A trailing arm presses a rolling soil electrode into the ground and swings on a 16 mm pin between two cheeks, 46 mm apart. The arm is a 12 mm steel plate in the middle of that gap, and the part wanted gives it a proper bearing seat there. It houses two bronze flange bushes, 22 mm outside and 17 mm long under a flange 3 mm thick and 28 mm across, one from each end. The arm's hole is cut to suit. A stone can load the electrode with 3 kN, 80 mm to one side of the arm, in dust and mud. Each machine has four arms, and one machine is built a year.

The sideways offset matters more than the 3 kN itself. Over bush centres 25 mm apart it makes 3 x 80 / 25.4 = 9.4 kN, and with half the direct load 10.9 kN on one bush. The hub therefore uses nearly all the width between the cheeks. It is 39.4 mm long; two 3 mm flanges make 45.4, which leaves 0.6 mm of side play.

It is a plain ring of S355, 36 mm outside with a 22 mm bore. The 7 mm wall gives the flanges a full seat and takes the weld. Beside the arm it sees about 19 MPa.

The blank is sawn from round bar, 2 mm too long, and welded through the plate. Only then is it drilled and reamed, and its ends are faced square to the bore, 1 mm off each, to 39.4 mm. Sawn ends would neither seat the flanges squarely nor keep the 0.6 mm of play. Welding pulls a ring out of round, and two bushes pressed into a distorted bore would pinch the pin.

CAD program (CadQuery, mm):

```python
"""Arm hub."""

import cadquery as cq

CHEEK_GAP = 46
ARM_HUB_D = 36
ARM_BUSH_D = 22

ARM_HUB_L = CHEEK_GAP - 6.6

# Welded through the arm, and reamed afterwards
result = (
    cq.Workplane("XY")
    .circle(ARM_HUB_D / 2)
    .circle(ARM_BUSH_D / 2)
    .extrude(ARM_HUB_L / 2, both=True)
)
```
